- Rear shell of a balance, over weighing cell and electronics.
- Datum: x from the middle, y back from the bulkhead's rear edge, z up from the deck.
- M3 threads: bulkhead (±55, z 247.5); base (±55, z -5), in a face at y 149.5, above the base's rim at z -9.5.
- Glass doors slide past at x ±92; a top pane passes at z 259.5.
- Door rails run back to y 152 above the shell's shoulders: inner faces at x ±82.5, undersides at z 250.5.
- Door-rail caps, at y 152, screw on at (±77.5, z 243) and pass on 5 N.
- Side covers slide in from behind, centred at z 164.5: 34 mm high at y 5, 54 mm at the back. Screws: x ±65, z 136.5 and 192.5.
- Main-board socket faces: y 144, z 142; 9-pin at x -26, jack at 23, barrel at 39.
- USB: a 40 x 22 mm board enters at (8, z 199.5) on a 68 x 33 mm plate, screwed at (35, z 185.5) and (-19, z 207.5). Plug force 35 N.
- 3,000 a year, wiped with ethanol.

One shell has to meet the bulkhead, base, rail caps, side covers and four sockets. Injection-moulded ABS brings the bosses and openings with it, and 3,000 a year carry the mould.

- **Taper:** the 2.5 mm shell narrows from 179 to 166 mm toward the back. That is 2.4° a side, which releases it from the mould, and the doors pass with 2.5 mm of air at the front. Low ledges at the foot narrow that gap to 0.7 mm.
- **Front flange:** it rises between the rails to the bulkhead's top, 1 mm under the sliding top pane, and takes the two upper screws. A skirt at the back takes the lower two.
- **Port bays:** the rear wall is set in by 5 mm round the sockets. Their faces then lie 3 mm behind the outer face instead of 8, so plugs reach them.
- **USB window:** 42 x 24 mm lets the 40 x 22 mm board pass with 1 mm all round.
- **Side openings:** they run out through the rear edge, so the covers can slide in from behind.

The model, in CadQuery:

```python
"""Housing. The brief's datum lies at y 200, z 40.5 here."""

import cadquery as cq

WALL = 2.5
DRAFT = 1
CLEAR_M3 = 3.4
PILOT = 2.3
BOSS = 6.2
SEAM_Y = 200
REAR = 352
RIM_Z = 31
DECK_Z = 40.5
BULKHEAD_TOP = 299
HOUSING_X, HOUSING_REAR_X, SKIRT_X = 89.5, 83, 79.5
HOUSING_FRONT = [(HOUSING_X, DECK_Z), (HOUSING_X, 290.8), (68, 290.8), (68, 278)]
HOUSING_REAR = [(HOUSING_REAR_X, DECK_Z), (HOUSING_REAR_X, 289), (72, 289), (72, 272)]
TOP_SCREWS, SKIRT_SCREWS = [(55, 288), (-55, 288)], [(55, 35.5), (-55, 35.5)]
BAND_Z, BAND_Y, BAND_FRONT, BAND_REAR = 205, 205, 17, 27
BAND_X = 65
BAND_PITCH = 56
BAND_SCREWS = [(s * BAND_X, BAND_Z + t * BAND_PITCH / 2) for s in (1, -1) for t in (1, -1)]
PORT_BAY, USB_BAY, BAY_Y = (-55, 50, 170, 200), (-30, 50, 217, 256), REAR - 5
POWER_X = 39
JACK_X = 23
SERIAL_X = -26
PORT_Z = 182.5
USB_WINDOW = (-13, 29, 228, 252)
USB_SCREWS = [(35, 226), (-19, 248)]
RAIL_IN = 82.5
CAP_SCREW = (77.5, 283.5)


def across(y, x=0, z=0):
    """A workplane in x and z; depth runs toward the front."""
    return cq.Workplane("XZ", origin=(x, y, z))


def grown(box, by):
    return box[0] - by, box[1] + by, box[2] - by, box[3] + by


def both(half):
    """The symmetric outline of a right half."""
    return half + [(-u, v) for u, v in reversed(half)]


def pad(y, box, r, depth, draft=0):
    """A block with rounded corners; the draft narrows it on its way."""
    u0, u1, v0, v1 = box
    sketch = cq.Sketch().rect(u1 - u0, v1 - v0).vertices().fillet(r)
    return across(y, (u0 + u1) / 2, (v0 + v1) / 2).placeSketch(sketch).extrude(depth, taper=draft)


def bosses(y, places, d, depth, draft=0):
    return across(y).pushPoints(places).circle(d / 2).extrude(depth, taper=draft)


def loft(front, rear, rear_y):
    """A ruled body from the seam to the rear."""
    return (
        across(SEAM_Y)
        .polyline(front).close()
        .workplane(offset=SEAM_Y - rear_y)
        .polyline(rear).close()
        .loft(ruled=True)
    )


def housing_body(wall=0.0):
    """The housing's outer form, or with a wall the room inside it."""
    sections = []
    for half in (HOUSING_FRONT, HOUSING_REAR):
        (x0, z0), (x1, z1), (x2, z2), (x3, z3) = half
        sections.append(both([(x0 - wall, z0), (x1 - wall, z1 - wall), (x2 + wall, z2 - wall), (x3 + wall, z3 - wall)]))
    return loft(*sections, REAR - wall)


# The tapered side opening, about its middle height
BAND = [
    (BAND_Y, BAND_Z - BAND_FRONT),
    (REAR + 2, BAND_Z - BAND_REAR),
    (REAR + 2, BAND_Z + BAND_REAR),
    (BAND_Y, BAND_Z + BAND_FRONT),
]

inside = REAR - WALL
ledges = loft(  # foot ledges
    both([(91.3, DECK_Z), (91.3, DECK_Z + 4)]),
    both([(89.7, DECK_Z), (89.7, DECK_Z + 2.4)]),
    REAR,
)
skirt = (
    across(REAR, z=(RIM_Z + 0.2 + DECK_Z) / 2)
    .rect(2 * SKIRT_X, DECK_Z - RIM_Z - 0.2)
    .extrude(WALL)
)
housing = (
    housing_body()
    .union(ledges)
    .union(pad(SEAM_Y, (0.5 - RAIL_IN, RAIL_IN - 0.5, 275, BULKHEAD_TOP), 1, -WALL))
    .union(skirt)
    .cut(housing_body(WALL))
)
for bay in (PORT_BAY, USB_BAY):
    housing = housing.union(pad(inside, grown(bay, WALL), 4, REAR - BAY_Y, 3))
    housing = housing.cut(pad(REAR, bay, 2, REAR - BAY_Y, 3))
housing = (
    housing
    .union(bosses(inside, BAND_SCREWS, BOSS, 5, DRAFT))
    .union(bosses(inside, both([CAP_SCREW]), 7.5, 4, DRAFT))
    .union(bosses(BAY_Y - WALL, USB_SCREWS, BOSS, 4.5, DRAFT))
    .cut(bosses(REAR, BAND_SCREWS + both([CAP_SCREW]) + USB_SCREWS, PILOT, 12))
    .cut(bosses(REAR, SKIRT_SCREWS, CLEAR_M3, WALL))
    .cut(bosses(SEAM_Y, TOP_SCREWS, CLEAR_M3, -WALL))
    .cut(bosses(BAY_Y, [(POWER_X, PORT_Z), (JACK_X, PORT_Z)], 14, WALL))  # 5.5 x 2.1 barrel plug, 3.5 jack plug
    .cut(pad(BAY_Y, (SERIAL_X - 16.5, SERIAL_X + 16.5, PORT_Z - 7.5, PORT_Z + 7.5), 1, WALL))  # D-sub 9
    .cut(pad(BAY_Y, USB_WINDOW, 1, WALL))
)
for s in (1, -1):
    opening = (
        cq.Workplane("YZ", origin=(s * (HOUSING_REAR_X - WALL), 0, 0))
        .polyline(BAND).close()
        .extrude(s * 12)
    )
    housing = housing.cut(opening)

result = housing
```
